Two arms of steam-sterilised dental forceps need a permanent pivot, 4,000 a year, that leaves them free to swing and carries up to 230 N across its axis. Measured from the joint's mid-plane, the lower cheek runs from −2.75 to −1.0 mm with a 3.0 mm bore, the other arm's 1.96 mm tongue turns between −1.0 and +1.0 mm on a 3.0 mm bore, and the upper cheek runs from +1.0 to +2.75 mm with a 2.1 mm hole, countersunk at 90 degrees to 3.0 mm across. Under the joint the pivot must also stop a sliding ring, whose inner face runs 2.95 mm below the mid-plane and can drop to 3.15 mm.

The pivot must be fixed for good without pinching the tongue, so it is a shouldered rivet. Stainless 304 resists steam unhardened and is soft enough to spread cold. Head, journal and shoulder are turned in one chucking, which keeps them true to each other.

The 2.95 mm journal is 3.80 mm long, 0.05 mm more than lower cheek and slot together. The shoulder therefore bears on the inside of the upper cheek, and spreading the 2.1 mm tail clamps that cheek alone. The tail fills the countersink and ends in a dome only 0.15 mm high. As the thinnest section, it sees 115 N / 3.46 mm² = 33 MPa in shear.

The head is 4.5 mm across and 1.2 mm high. It reaches 4.0 mm below the mid-plane, so it still catches the ring at its lowest. A 0.3 mm chamfer takes off its outer corner.

The model, in OpenSCAD:

```openscad
// Rivet. As set: the shoulder bears on the inside of the upper cheek, and the tail fills that cheek's hole and countersink.

$fn = 96;

THICK = 5.5;
SLOT = 2.0;
// bore of tongue and lower cheek, and hole of the upper cheek
PIVOT_D = 3.0;
TAIL_D = 2.1;
// the tail, spread into a 90 degree countersink and dressed nearly flush
PEEN_D = 3.0;
PEEN_H = 0.15;
// the head, underneath, is the loop's front stop
HEAD_D = 4.5;
HEAD_H = 1.2;
HEAD_CHAMFER = 0.3;
// round the journal and under the head; chamfer of the shoulder
RIVET_PLAY = 0.05;
LEAD_IN = 0.1;

r = (PIVOT_D - RIVET_PLAY) / 2;
face = THICK / 2;
shoulder = SLOT / 2;
neck = -face - RIVET_PLAY;

// the domed end of the tail: its radius, and the angle from its crown to its rim
dome_r = (pow(PEEN_D / 2, 2) + pow(PEEN_H, 2)) / (2 * PEEN_H);
dome_angle = asin(PEEN_D / 2 / dome_r);
dome_steps = 12;

rotate_extrude()
    polygon(concat(
        [
            [0, neck - HEAD_H],
            [HEAD_D / 2 - HEAD_CHAMFER, neck - HEAD_H],
            [HEAD_D / 2, neck - HEAD_H + HEAD_CHAMFER],
            [HEAD_D / 2, neck],
            [r, neck],
            [r, shoulder - LEAD_IN],
            [r - LEAD_IN, shoulder],
            [TAIL_D / 2, shoulder],
            [TAIL_D / 2, face - (PEEN_D - TAIL_D) / 2]
        ],
        [
            for (i = [dome_steps:-1:0])
                let (a = dome_angle * i / dome_steps)
                    [dome_r * sin(a), face + PEEN_H - dome_r * (1 - cos(a))]
        ]
    ));
```
